A plug is needed to close the cavity of a ball check valve in an aluminium pump block, at 125 bar, and to look after the ball and spring inside. Depths are from the block's sealing face, which lies at the bottom of a round sink 18 mm wide and 1.5 mm deep. The cavity starts with a 15 mm recess 2 mm deep for a 12.5 × 1.5 mm O-ring, then is tapped M14 × 1 down to 8 mm. The 6 mm ball's nearest point is 13.5 mm deep when seated, and it may lift 1.8 mm. Its spring, 5 mm outside and 4.4 mm inside, needs a flat seat 7 mm deep. The valve's cage ends at 7.1 mm. It is opened only for service, in damp sea air. Quantity: 800 a year.

The ball's lift has to be limited somewhere, and the plug is the piece that faces it. A 3 mm pin on its nose ends 11.7 mm deep, which stops the ball after 1.8 mm and also keeps the spring central.

The flat nose around the pin, 7 mm deep, is the spring's seat. It stands 0.1 mm off the cage, so it backs the cage without clamping it. Pressure pushes the plug out with 177 mm² × 12.5 = 2.2 kN, and about 4 mm of full M14 × 1 thread, with half of it counted in shear, carries that at roughly 25 MPa in the aluminium.

Under the head, a 12.7 mm neck squeezes the O-ring by 0.35 mm in the 15 mm recess. The head is 17 mm across and 2.5 mm thick, so it sits in the sink and stands 1 mm proud. A 2 mm slot takes a screwdriver. The whole plug is turned in free-cutting steel and painted outside against the damp.

The part in CadQuery (millimetres):

```python
"""Check plug. Z runs outward from the middle of the 80 mm block; the sealing face is at z = 38.5, and depths count down from there."""

import math
import cadquery as cq

M14F = (14, 1)
RING_W = 2
FINE_NECK_D = 12.7
FINE_THREAD_END = 7
PORTS_W = 80
CHECK_SEAT = 20
CHECK_ORIFICE = 4.5
CHECK_BALL = 6
CHECK_LIFT = 1.8
CHECK_PIN = 3
CHECK_CONE = 75  # the ground seat: its included angle
PLUG_D = 17
PLUG_HEAD = 2.5
PLUG_SINK = 1.5
PLUG_SLOT = 2
PLUG_SLOT_DEPTH = 1.5
PLUG_SEAT = PORTS_W / 2 - PLUG_SINK


def sind(a):
    return math.sin(math.radians(a))


def tand(a):
    return math.tan(math.radians(a))


def ball_height(z, orifice, angle, ball):
    """Height of the centre of the ball in a seat's cone that rises from z."""
    apex = z - orifice / 2 / tand(angle / 2)
    return apex + ball / 2 / sind(angle / 2)


CHECK_BALL_Y = ball_height(CHECK_SEAT, CHECK_ORIFICE, CHECK_CONE, CHECK_BALL)
PLUG_NOSE = PLUG_SEAT - FINE_THREAD_END
PIN_END = CHECK_BALL_Y + CHECK_BALL / 2 + CHECK_LIFT

# thread
plug = (
    cq.Workplane("XY", origin=(0, 0, PLUG_NOSE))
    .circle(M14F[0] / 2)
    .extrude(FINE_THREAD_END - RING_W)
    .faces("<Z").edges().chamfer(0.7)
)

# neck and head
plug = (
    plug.faces(">Z").workplane()
    .circle(FINE_NECK_D / 2)
    .extrude(RING_W)
    .faces(">Z").workplane()
    .circle(PLUG_D / 2)
    .extrude(PLUG_HEAD)
    .faces(">Z").edges().chamfer(0.5)
)

# pin that limits the ball's lift
plug = (
    plug.faces("<Z").workplane()
    .circle(CHECK_PIN / 2)
    .extrude(PLUG_NOSE - PIN_END)
    .faces("<Z").edges().chamfer(0.3)
)

# screwdriver slot
plug = (
    plug.faces(">Z").workplane()
    .rect(PLUG_D + 1, PLUG_SLOT)
    .cutBlind(-PLUG_SLOT_DEPTH)
)

result = plug
```
